A flat cover, 82 mm high, shields the belt and rails on the front of a robot's bridge and is fixed to the two columns. A carriage runs behind it at up to 600 mm/s, with its front 3 mm ahead of the columns' front faces. This part holds the cover clear of that carriage. Each column face is 28 mm wide, with two M4 threads 11 mm from its outer edge, 16 mm above and below the cover's mid-height; the carriage never comes in front of the columns. It bears only the cover's weight and cold, dusty air. 600 a year.

Only one dimension does real work: the thickness. At 6 mm the cover's back stands 3 mm ahead of the moving carriage, enough for a slightly bowed cover and a film of dust.

The outline is 22 x 82 mm. Its height matches the cover, so the gap at the column is closed from top to bottom. Its width puts the screws on the centre line and brings the outer edge flush with the column.

Aluminium 5052-H32 plate, laser-cut and anodised, suits a part that is only squeezed. The two 5.5 mm holes are smaller than the plate is thick, so they are drilled in a jig after cutting. They are loose on M4 because the cover and the column threads set the position, not this piece. It has no top or bottom and fits either column.

The part in CadQuery (millimetres):

```python
"""Cover spacer."""

import cadquery as cq

BASE_W = 490
COLUMN_W = 28
X_COVER_H = 82
X_SPACER_T = 6
X_COVER_SCREWS = [(s * (BASE_W / 2 + 17), z) for s in (-1, 1) for z in (-16, 16)]
CLEAR = {3: 3.4, 4: 4.5, 5: 5.5, 6: 6.6, 8: 9}

out = BASE_W / 2 + COLUMN_W - X_COVER_SCREWS[-1][0]

result = (
    cq.Workplane("XY")
    .rect(2 * out, X_COVER_H)
    .extrude(X_SPACER_T)
    .edges("|Z")
    .fillet(1)
    .faces(">Z")
    .workplane(origin=(0, 0, X_SPACER_T))
    .pushPoints([(0, z) for _, z in X_COVER_SCREWS[:2]])
    .hole(CLEAR[5])
)
```
